After winding, every stator slot of this servo motor must be shut toward the rotor, and the two coils in it, which belong to different phases, must be kept apart.

- Liner lips: inner faces 23 mm from the axis, with a 3 mm gap between them. Just behind them the lined slot is 4.9 mm wide.
- Lined floor: 37.5 mm from the axis.
- Coils: they start 25 mm from the axis and leave a lane 3 mm wide between them, down to the floor.
- Stack: 64 mm long. The end turns stand 8.1 mm beyond it, and other parts begin 10 mm beyond it, at both ends.
- Up to 320 V between phases; winding up to 130 °C.
- It goes in from the end and is then varnished.
- Quantity: 240,000 a year.

One T-shaped section does both jobs, so I cut it from polyester profile and push it in like a strip.

The head is 4.4 mm wide and 1 mm thick. It overlaps each lip by 0.7 mm, so it can't fall into the bore, and it ends 24 mm from the axis, clear of the coils. The web is 1 mm thick in the 3 mm lane, which leaves 1 mm a side for turns that bulge. It stops 0.2 mm short of the floor, so it doesn't jam on the way in.

At 81 mm long it stands 8.5 mm out of each end of the stack. That carries the barrier past the end turns, where the phases also lie side by side, and leaves 1.5 mm to the next parts. The corners are rounded by 0.3 mm to spare the enamel.

The part in build123d (millimetres):

```python
"""Slot wedge."""

import math
from build123d import *

LAMINATIONS = 128
LAMINATION_T = 0.5
STACK_L = LAMINATIONS * LAMINATION_T
SLOT_TOP_R = 22.5
SLOT_FLOOR_R = 38
LINER_T = 0.5
WEDGE_T, WEDGE_W, WEDGE_R, WEDGE_PLAY, WEDGE_OVER = 1, 4.4, 0.3, 0.2, 8.5  # its web parts the phases, end turns too
WEDGE_L = STACK_L + 2 * WEDGE_OVER


def rounded_polygon(corners, plane=Plane.XY):
    """A face from corners (u, v) or (u, v, radius)."""
    with BuildSketch(plane) as face:
        with BuildLine():
            Polyline([corner[:2] for corner in corners], close=True)
        make_face()
        for radius in sorted({corner[2] for corner in corners if len(corner) > 2}):
            spots = [corner[:2] for corner in corners if corner[2:] == (radius,)]
            fillet([v for v in face.vertices() if any(math.dist((v.X, v.Y), spot) < 1e-6 for spot in spots)], radius)
    return face.sketch


def wedge_section():
    """Its head shuts the slot's mouth; its web stands in the needle's lane, between two phases."""
    lip, tip = SLOT_TOP_R + LINER_T, SLOT_FLOOR_R - LINER_T - WEDGE_PLAY
    side = [(lip, WEDGE_W / 2), (lip + WEDGE_T, WEDGE_W / 2), (lip + WEDGE_T, WEDGE_T / 2), (tip, WEDGE_T / 2)]
    return rounded_polygon([(x, -y, WEDGE_R) for x, y in side] + [(x, y, WEDGE_R) for x, y in reversed(side)])


with BuildPart() as wedge:
    extrude(wedge_section(), amount=WEDGE_L, dir=(0, 0, 1))

result = wedge.part
```
